Background: in a small four-wheel-drive vehicle a long centre shaft drives a bevel pinion at each end. This part joins shaft and pinion.

- Both shafts are 8 mm and in line, their ends 0.5 mm apart. Datum is the outer face of the pinion's bearing: the pinion shaft ends at 15 mm.
- Each shaft has a 3 mm cross hole, the pinion's at 9 mm and the centre shaft's at 22.
- The part locates the pinion against its bearing (8 × 16 × 5) and may touch only the inner ring, 10.5 mm across. The bearing lies 1 mm deep in a housing with a 14 mm mouth.
- Two screw heads on the housing leave a 24 mm circle free.
- The gearboxes' spacing varies, so the centre shaft must be free to move 0.5 mm each way.
- Peak torque 5.1 N m, reversing, at 1,000 rpm.
- Quantity: 300 a year.

A sleeve over both shafts is the shortest joint that fits inside the screw heads. I turn it from free-cutting steel: 17 mm outside, 28 long, bore reamed to 8.02 so that it slides on by hand, with a lead-in at each end.

The pinion's end gets a plain 3 mm hole for a spring pin, which fixes the sleeve to the pinion. The other end gets a slot, 3.1 wide and 4.1 long. Its pin carries torque and, were it 3 mm thick, could slide 0.55 mm away from the pinion and 0.5 mm toward it, where the shafts' ends meet. But it is a spring pin too, 3.3 to 3.5 mm across before it is driven in, and outside the shaft's hole its ends open again. They jam in a slot 3.1 wide, so as drawn the shaft isn't free to move, and a change in gearbox spacing loads the bearings. The slot must become 3.6 wide and 4.6 long. Then even a 3.5 mm pin can slide (4.6 - 3.5) / 2 = 0.55 mm, and the gap between the shafts' ends just covers the 0.5 mm asked for. The price is a little more play when the torque reverses.

A nose 10.4 mm across and 2 mm long reaches through the housing's mouth and bears on the inner ring alone. The 17 mm body then stays 1 mm off the housing.

The wall is 4.5 mm. At peak torque each pin presses on it with 5,100 / 12.5 = 408 N, or 30 MPa, which suits a soft steel with reversing load.

The model, in CadQuery:

```python
"""Coupler. Pinned on the pinion; the centre shaft's pin is to float in its slot, so that the gear cases' distance loads no bearing; for a spring pin the slot must still grow to 4.6 x 3.6."""

import cadquery as cq

BREAK = 0.4  # broken edges and lead-ins
SHAFT_D = 8
COUPLER_D, COUPLER_L, COUPLER_NOSE, COUPLER_PINS, COUPLER_SLOT = 17, 28, 2, (9, 22), (4.1, 3.1)
DRIVE_PIN = 3  # ISO 8752: 5.1 N m of peak torque is a fifth of what shears it

COUPLER_BORE = SHAFT_D + 0.02
COUPLER_OUTSIDE = [(COUPLER_D / 2 - BREAK, COUPLER_L), (COUPLER_D / 2, COUPLER_L - BREAK), (COUPLER_D / 2, COUPLER_NOSE), (5.2, COUPLER_NOSE), (5.2, 0)]

r = COUPLER_BORE / 2
coupler = (
    cq.Workplane("XZ")
    .polyline([(r + BREAK, 0), (r, BREAK), (r, COUPLER_L - BREAK), (r + BREAK, COUPLER_L)] + COUPLER_OUTSIDE)
    .close()
    .revolve(360, (0, 0, 0), (0, 1, 0))
)
slot = cq.Workplane("XZ").center(0, COUPLER_PINS[1]).slot2D(*COUPLER_SLOT, angle=90).extrude(COUPLER_D, both=True)
pin_hole = cq.Workplane("XZ").center(0, COUPLER_PINS[0]).circle(DRIVE_PIN / 2).extrude(COUPLER_D, both=True)

result = coupler.cut(slot).cut(pin_hole)
```
